Design the upright that closes the rear half of one side of a flat indoor transport robot and carries its covers. Positions are given rearward from the drive axle and up from the floor. It is welded to the base plate's top at 22 mm, to the end of a 50 × 25 mm cross tube centred at 140 mm with its underside at 94 mm, and to a 12 mm pad that meets it from 180 to 271 mm, underside at 82 mm. Tube and pad bring in up to 2.6 kN. A 120 mm wheel on the axle must slide out sideways past it. Cover screws, M4, come at 263 and 287 mm, each at heights 27 and 107, and at 322 mm, height 61. A 20 mm round boss for a lifting eye sits at 259 mm, height 60. From 322 mm on, heights 35 to 53 belong to a light. The roof lies at 119.5 mm. We need 400 a year.

A flat plate does all of this, so it is laser-cut from 5 mm S235 and welded in on edge. Five millimetres also gives an M4 screw seven threads, so the covers need no nuts; the threads are tapped after welding.

The front edge stands at 66 mm, which leaves the 60 mm wheel radius 6 mm to pass. The foot stops at 318 mm, short of the light, and an ear reaches over it from 54 mm up to take the last cover screw. The top edge is at 117.5 mm, under the roof.

Three windows with 10 mm corners save weight. Their tops end at 80, 70 and 74 mm, so the plate stays whole behind the tube and the pad, where the load comes in. The hole for the eye's boss is 20.4 mm, which lets the boss slip in for welding.

The part in build123d (millimetres):

```python
"""Side frame."""

import math
from collections import namedtuple
from functools import cache
from build123d import *

Z_SKIRT = 17
Z_LIGHT = 53
SEAM_Y = 275
SEAM_SCREW_OFFSET, SEAM_SCREW_Z = 12, (27, 107)
LIGHT_END_Y = 322
EAR_SCREW_Z = 61
PLATE = 5
Z_FLOOR = Z_SKIRT + PLATE
CUT_PLAY = 0.4  # of a tab, tube or spigot in a laser-cut opening
SIDE_TOP = 117.5
WELL_Y = 66
EYE_Y = 259
EYE_Z = 60
EYE_D = 20
PITCH = {3: 0.5, 4: 0.7, 5: 0.8, 6: 1.0, 8: 1.25, 10: 1.5}
UP = (0, 0, 1)
RIGHT = (-1, 0, 0)


def outline(points, plane=Plane.XY):
    """A face through the corners (u, v) or (u, v, radius)."""
    ends = []
    for before, here, after in zip(points[-1:] + points[:-1], points, points[1:] + points[:1]):
        p, radius = Vector(here[:2]), here[2] if len(here) > 2 else 0
        a, b = (Vector(before[:2]) - p).normalized(), (Vector(after[:2]) - p).normalized()
        half = math.radians(a.get_angle(b)) / 2
        reach = radius / math.tan(half)
        ends.append((p + a * reach, p + (a + b).normalized() * (radius / math.sin(half) - radius) if radius else None, p + b * reach))
    edges = []
    for (start, middle, end), following in zip(ends, ends[1:] + ends[:1]):
        if middle is not None:
            edges.append(Edge.make_three_point_arc(start, middle, end))
        if (following[0] - end).length > 1e-6:
            edges.append(Edge.make_line(end, following[0]))
    face = Face(Wire(edges))
    return plane * (face if face.normal_at().Z > 0 else -face)


def window(u0, u1, v0, v1, radius=0, plane=Plane.XY):
    return outline([(u0, v0, radius), (u1, v0, radius), (u1, v1, radius), (u0, v1, radius)], plane)


def place(origin, z=UP, x=None):
    return Plane(origin, x_dir=x, z_dir=z).location


Hole = namedtuple("Hole", "at along d depth thread sink point pitch", defaults=(0, 0, False, 0))


def tapped(at, along, m, depth, pitch=None):
    return Hole(at, along, m, depth, depth, pitch=pitch or PITCH[m])


def drill(holes):
    tools = []
    for h in holes:
        r, core = h.d / 2, (h.d - h.pitch) / 2
        side = [(h.sink / 2, 0), (r, h.sink / 2 - r)] if h.sink else [(r, 0)]
        side += [(r, h.thread), (core, h.thread), (core, h.depth), (0, h.depth + 0.6 * core)] if h.point else [(r, h.depth), (0, h.depth)]
        tools.append(place(h.at, h.along) * Solid.revolve(outline([(0, 0), *side], Plane.XZ), 360, Axis.Z))
    add(tools, mode=Mode.SUBTRACT)


UPRIGHT = Plane.YZ.offset(-PLATE / 2)  # walls and side frames are drawn in y and z


def cover_spots(e):
    """Screws of the covers round one seam, as (y, z): two of the side cover, then three of the end cover."""
    return [(e * (SEAM_Y + k * SEAM_SCREW_OFFSET), z) for k in (-1, 1) for z in SEAM_SCREW_Z] + [(e * LIGHT_END_Y, EAR_SCREW_Z)]


def post_end(e):
    """The end of a side frame that reaches under an end cover, with an ear over the light."""
    foot, ear = LIGHT_END_Y - 4, LIGHT_END_Y + 9
    return [(e * y, *rest) for y, *rest in [(foot, Z_FLOOR), (foot, Z_LIGHT + 1), (ear, Z_LIGHT + 1, 3), (ear, EAR_SCREW_Z + 9, 5), (SEAM_Y + 25, SIDE_TOP, 5)]]


SIDE_FRAME_HOLES = [tapped((PLATE / 2, y, z), RIGHT, 4, PLATE) for y, z in cover_spots(1)]


@cache
def make_side_frame():
    with BuildPart() as frame:
        with BuildSketch(UPRIGHT):
            add(outline([(WELL_Y, Z_FLOOR), *post_end(1), (WELL_Y, SIDE_TOP, 10)]))
            for y0, y1, top in ((WELL_Y + 14, 156, 80), (170, EYE_Y - 22, 70), (EYE_Y + 20, 304, 74)):
                add(window(y0, y1, 38, top, 10), mode=Mode.SUBTRACT)
            with Locations((EYE_Y, EYE_Z)):
                Circle((EYE_D + CUT_PLAY) / 2, mode=Mode.SUBTRACT)
        extrude(amount=PLATE)
        drill(SIDE_FRAME_HOLES)
    return frame.part


result = make_side_frame()
```
